This is the fixed body of a flush swing-handle lock on damp, splashed cabinet doors, 100,000 a year. Heights count from its face on the gasket, lengths from its middle. It passes a 108 × 25 mm cutout (corners R1.5) and may cover 145 × 35. At +41 turns a spindle: 15.94 mm shank, 19.4 mm head seated at −13; from −28.9 back, its stop plate has a 114° window of 8.6 mm inside radius and brings 3 N m. The handle, 19.4 wide and 71 long from there, lies level at +4; its 11.6 × 3.4 hook hangs to −17.6 at −23. At −41 a 12.8 mm plug with 17 mm cap, stop stud and five 5.6 mm wafers makes quarter turns between −0.8 and −19.5. Behind it an 18.2 mm bolt slides 4 mm on a 34.2 × 21.2 × 1.21 cover at −25.8. An M6 screw pulls 830 N at +7.5, −16.5.

One body has to hold two bores, a pocket and a bolt channel in line, so I cast it in zinc with the parting at the flange's back. The body's sides have 1° of draft, most cores 1.5°. Only the 16 and 13 mm bores and the M6 thread are machined; then it is satin chromed.

The pocket's floor is 2 mm thick. The screw post rises through it as the handle's rest, and the blind thread leaves 0.9 mm of metal over the drill's point. A curb 2.4 mm high keeps water from the hook's hatch, and a groove drains the bolt's room to the front.

The stop lug spans 24° between radii of 8.9 and 11.5 mm: 3 N m at 10.2 mm is 294 N, over 11 mm² 27 MPa in shear. Grooves at both ends of the plug's turn take the wafers. The well for the hook is 13.4 wide in an 18.6 channel, which leaves a roof over the bolt's sides. The rim is staked over the cover in four places.

The model, in CadQuery:

```python
"""Housing."""

import cadquery as cq
from math import cos, radians, sin, tan

FLANGE_L, FLANGE_W, FLANGE_R, FACE, CROWN = 130, 31, 11, 4, 150
AXIS_Y, BODY_W, OVAL_RUN = 41, 25, 13
SPIGOT_L, SPIGOT_R, SPIGOT_Z = 108, 1.5, -3.5  # fits the door's cutout
TROUGH_Z, REAR_Z, BOSS_Z = -9, -28.2, -28.5
DRAFT, CORE_DRAFT, ROOT_R = 1, 1.5, 0.4
RIM_R, CAP_GAP = 0.5, 0.4
FLOOR_Z, POST_D = -7, 12
WELL_W, WELL_R, HATCH_Y, HATCH_L, CURB_T, CURB_H = 13.4, 9, -23.5, 5.8, 1.2, 2.4
DRAIN_W, DRAIN_R = 3, 8.2
STAKE_L, STAKE_PITCH, STAKE_DENT, STAKE_REACH = 4, 8, 0.5, 0.8
COVER_T, COVER_R, COVER_Z = 1.21, 10.6, -25.8  # it backs the bolt when the handle is pressed on the thrown nose
HANDLE_R = 9.7
HANDLE_L = 71
GAP = 0.6
PLATE_Z = 1.5
SEAT_Z = -13
BORE_D = 16
STOP_T = 1.9
STOP_D = 23
STOP_R = 8.6
STOP_AT = 270
STOP_ARC = 24
BRACKET_T = 1.52
BRACKET_Y = 7.5
BRACKET_Z = -18
THREAD = 6
TAP_DRILL = 5
POST_TAP = 14
TAP_ROOM = 1.6
CAP_D = 17
COLLAR_Z = -0.8
PLUG_BORE = 13
SLEEVE_Z = -19.5
SLEEVE_R = 9.2
STUD_W, STUD_H, WARD_L, WARD_W = 9, 1.3, 16.2, 6.6
CODE = (2, 3, 1, 3, 2)
WAFER_Z = -3.2
WAFER_PITCH = 2.8
CHANNEL_R = 9.3
POCKET_R = HANDLE_R + GAP
OVAL_Y = OVAL_RUN / 2 - AXIS_Y
POST_Z = BRACKET_Z + BRACKET_T  # the bracket seats on the post with the thinnest door
WAFER_ZS = [WAFER_Z - i * WAFER_PITCH for i in range(len(CODE))]
boss_d = BODY_W + 2 * TROUGH_Z * tan(radians(DRAFT))


def up(sketch, y, z, height, taper):
    """A drafted body that runs to the front from height z."""
    return cq.Workplane("XY", origin=(0, y, z)).placeSketch(sketch).extrude(height, taper=taper)


def down(sketch, y, z, depth, taper):
    """A drafted body that runs to the rear from height z; y stays y."""
    body = cq.Workplane("XY").placeSketch(sketch).extrude(depth, taper=taper)
    return body.rotate((0, 0, 0), (0, 1, 0), 180).translate((0, y, z))


def cone_up(r1, r2, height, y, z):
    return cq.Solid.makeCone(r1, r2, height, cq.Vector(0, y, z), cq.Vector(0, 0, 1))


def round_down(radius, y, z, depth, taper):
    """A round drafted body that runs to the rear from height z."""
    end = radius - depth * tan(radians(taper))
    return cq.Solid.makeCone(radius, end, depth, cq.Vector(0, y, z), cq.Vector(0, 0, -1))


def rounded_rect(width, length, radius, angle=0):
    return cq.Sketch().rect(width, length, angle).vertices().fillet(radius)


def slot(run, width):
    """A slot along y; run is the distance between its centres."""
    return cq.Sketch().slot(run, width, 90)


def level(body, z):
    """The largest flat face at height z."""
    faces = [f for f in body.faces("|Z").vals() if abs(f.Center().z - z) < 0.01]
    return max(faces, key=lambda f: f.Area())


def sector(inner, outer, start, arc):
    def at(radius, angle):
        return radius * cos(radians(angle)), radius * sin(radians(angle))

    middle, end = start + arc / 2, start + arc
    wire = (
        cq.Workplane("XY")
        .moveTo(*at(outer, start))
        .threePointArc(at(outer, middle), at(outer, end))
        .lineTo(*at(inner, end))
        .threePointArc(at(inner, middle), at(inner, start))
        .close()
        .val()
    )
    return cq.Sketch().face(wire)


def handle_outline(radius, length):
    """Round about the spindle at one end, an arc about it at the other."""
    corner = -(length ** 2 - radius ** 2) ** 0.5
    wire = (
        cq.Workplane("XY")
        .moveTo(radius, 0)
        .threePointArc((0, radius), (-radius, 0))
        .lineTo(-radius, corner)
        .threePointArc((0, -length), (radius, corner))
        .close()
        .val()
    )
    return cq.Sketch().face(wire).vertices("<Y").fillet(0.8)


def blind_hole(d, depth, tapped, y, z):
    """A drilled hole along +z with the drill's point; its thread is drawn at the major diameter."""
    plane = cq.Workplane("XY", origin=(0, y, z))
    return (
        plane.circle(d / 2).extrude(depth)
        .union(cone_up(d / 2, 0, d / 2 / tan(radians(59)), y, z + depth))
        .union(cq.Workplane("XY", origin=(0, y, z)).circle(THREAD / 2).extrude(tapped))
    )


def housing_casting():
    # Crowned flange
    body = up(rounded_rect(FLANGE_W, FLANGE_L, FLANGE_R), 0, 0, FACE + 1, 3)
    crown = cq.Workplane("XZ").center(0, FACE - CROWN).circle(CROWN).extrude(FLANGE_L, both=True)
    body = body.intersect(crown)
    body = body.faces(">Z").edges().fillet(2)
    # Spigot, trough and screw post
    body = body.union(down(rounded_rect(BODY_W, SPIGOT_L, SPIGOT_R), 0, 0, -SPIGOT_Z, DRAFT))
    body = body.newObject(level(body, 0).innerWires()[0].Edges()).fillet(ROOT_R)
    trough = slot(2 * AXIS_Y, BODY_W + 2 * SPIGOT_Z * tan(radians(DRAFT)))
    body = body.union(down(trough, 0, SPIGOT_Z, SPIGOT_Z - TROUGH_Z, DRAFT))
    body = body.union(round_down(POST_D / 2, BRACKET_Y, TROUGH_Z, TROUGH_Z - POST_Z, CORE_DRAFT))
    body = body.newObject(level(body, TROUGH_Z).innerWires()[0].Edges()).fillet(2 * ROOT_R)
    # Pocket with a rounded rim and the post's head as the handle's rest, and room for the cap
    body = body.cut(down(handle_outline(POCKET_R, HANDLE_L + GAP), AXIS_Y, FACE, FACE - FLOOR_Z, CORE_DRAFT))
    body = body.newObject(body.faces(">Z").val().innerWires()[0].Edges()).fillet(RIM_R)
    body = body.cut(
        cone_up(CAP_D / 2 + CAP_GAP - 0.13, CAP_D / 2 + CAP_GAP, FACE - COLLAR_Z, -AXIS_Y, COLLAR_Z)
    )
    body = body.union(cone_up(POST_D / 2 - 0.5, POST_D / 2 - 0.8, PLATE_Z - FLOOR_Z, BRACKET_Y, FLOOR_Z))
    # A curb round the hook's hatch leads water past it, to the pocket's end and out at the front
    curb = rounded_rect(WELL_W + 2 * CURB_T, HATCH_L + 2 * CURB_T, 2)
    body = body.union(up(curb, HATCH_Y, FLOOR_Z, CURB_H, CORE_DRAFT))
    body = body.newObject(level(body, FLOOR_Z).Edges()).fillet(ROOT_R)
    # Oval boss for the lock
    body = body.union(down(slot(OVAL_RUN, boss_d), OVAL_Y, TROUGH_Z, TROUGH_Z - REAR_Z, DRAFT))
    # Recess for the plug's stud, and grooves for the wafers at both ends of the key's turn
    corner = STUD_W / 2 + 0.05
    recess = (
        cq.Sketch()
        .push([(corner - CAP_D / 2, CAP_D / 2 - corner)])
        .rect(CAP_D, CAP_D)
        .reset()
        .circle(CAP_D / 2 - 0.4, mode="i")
    )
    body = body.cut(down(recess, -AXIS_Y, COLLAR_Z, STUD_H + 0.2, CORE_DRAFT))
    for angle in (0, 90):
        groove = rounded_rect(WARD_L, WARD_W, 0.6, angle)
        body = body.cut(down(groove, -AXIS_Y, COLLAR_Z, COLLAR_Z - WAFER_ZS[-1] + 1.5, DRAFT))
    # Drain: on an upright door it falls from the bottom of the bolt's room to the gap round the cap
    drain = rounded_rect(DRAIN_W, DRAIN_W, 0.6)
    body = body.cut(up(drain, -AXIS_Y - DRAIN_R + DRAIN_W / 2, SLEEVE_Z, COLLAR_Z - SLEEVE_Z, -DRAFT))
    # From the rear: the cover's seat, the bolt's channel, and a well for nose and hook that leaves the channel a roof
    body = body.cut(up(slot(OVAL_RUN, 2 * COVER_R + 0.4), OVAL_Y, REAR_Z, COVER_Z - REAR_Z, 2.5))
    channel = (
        slot(OVAL_RUN, 2 * CHANNEL_R)
        .push([(0, -OVAL_RUN / 2 - DRAIN_R - 0.1 - BODY_W / 2)])
        .rect(BODY_W, BODY_W, mode="s")
        .reset()
    )
    body = body.cut(up(channel, OVAL_Y, COVER_Z, SLEEVE_Z - COVER_Z, CORE_DRAFT))
    well = (
        cq.Sketch()
        .push([(0, SLEEVE_R - OVAL_RUN / 2 + BODY_W / 2)])
        .rect(WELL_W, BODY_W)
        .reset()
        .slot(OVAL_RUN, 2 * WELL_R, 90, mode="i")
        .vertices()
        .fillet(1)
    )
    body = body.cut(up(well, OVAL_Y, SLEEVE_Z, TROUGH_Z - SLEEVE_Z, CORE_DRAFT))
    hatch = rounded_rect(WELL_W, HATCH_L, 0.8)
    body = body.cut(down(hatch, HATCH_Y, FLOOR_Z + CURB_H, FLOOR_Z + CURB_H - TROUGH_Z, CORE_DRAFT))
    return body


def add_spindle_boss(body):
    """Round boss for the spindle, with its lug, seat and bore."""
    boss = round_down(boss_d / 2, AXIS_Y, TROUGH_Z, TROUGH_Z - BOSS_Z, DRAFT)
    # lug for the stop plate
    lug = down(
        sector(STOP_R + 0.3, STOP_D / 2, STOP_AT - STOP_ARC / 2, STOP_ARC),
        AXIS_Y, BOSS_Z, STOP_T - 0.1, CORE_DRAFT,
    )
    # the pocket's round end goes on down to the spindle's seat
    seat = round_down(POCKET_R, AXIS_Y, FACE, FACE - SEAT_Z, CORE_DRAFT)
    # lead-in for the O-ring
    lead_in = cone_up(BORE_D / 2 - 0.1, BORE_D / 2 + 0.45, 1.2, AXIS_Y, SEAT_Z - 1.2)
    bore = cq.Workplane("XY", origin=(0, AXIS_Y, BOSS_Z)).circle(BORE_D / 2).extrude(SEAT_Z - BOSS_Z)
    return (
        body.union(boss, clean=False)
        .union(lug, clean=False)
        .cut(seat, clean=False)
        .cut(lead_in, clean=False)
        .cut(bore, clean=False)
    )


staked = True

housing = housing_casting()
housing = housing.cut(
    cq.Workplane("XY", origin=(0, -AXIS_Y, SLEEVE_Z)).circle(PLUG_BORE / 2).extrude(COLLAR_Z - SLEEVE_Z)
)
housing = housing.cut(blind_hole(TAP_DRILL, POST_TAP + TAP_ROOM, POST_TAP, BRACKET_Y, POST_Z))
if staked:  # the rim is dented in four places and flows over the cover
    housing = housing.cut(
        cq.Workplane("XY", origin=(0, OVAL_Y, REAR_Z))
        .rarray(2 * COVER_R + 1, STAKE_PITCH, 2, 2)
        .rect(3, STAKE_L)
        .extrude(STAKE_DENT)
    )
    housing = housing.union(
        cq.Workplane("XY", origin=(0, OVAL_Y, REAR_Z + STAKE_DENT))
        .rarray(2 * COVER_R, STAKE_PITCH, 2, 2)
        .rect(2 * STAKE_REACH, STAKE_L)
        .extrude(COVER_Z - COVER_T - REAR_Z - STAKE_DENT)
    )

result = add_spindle_boss(housing)
```
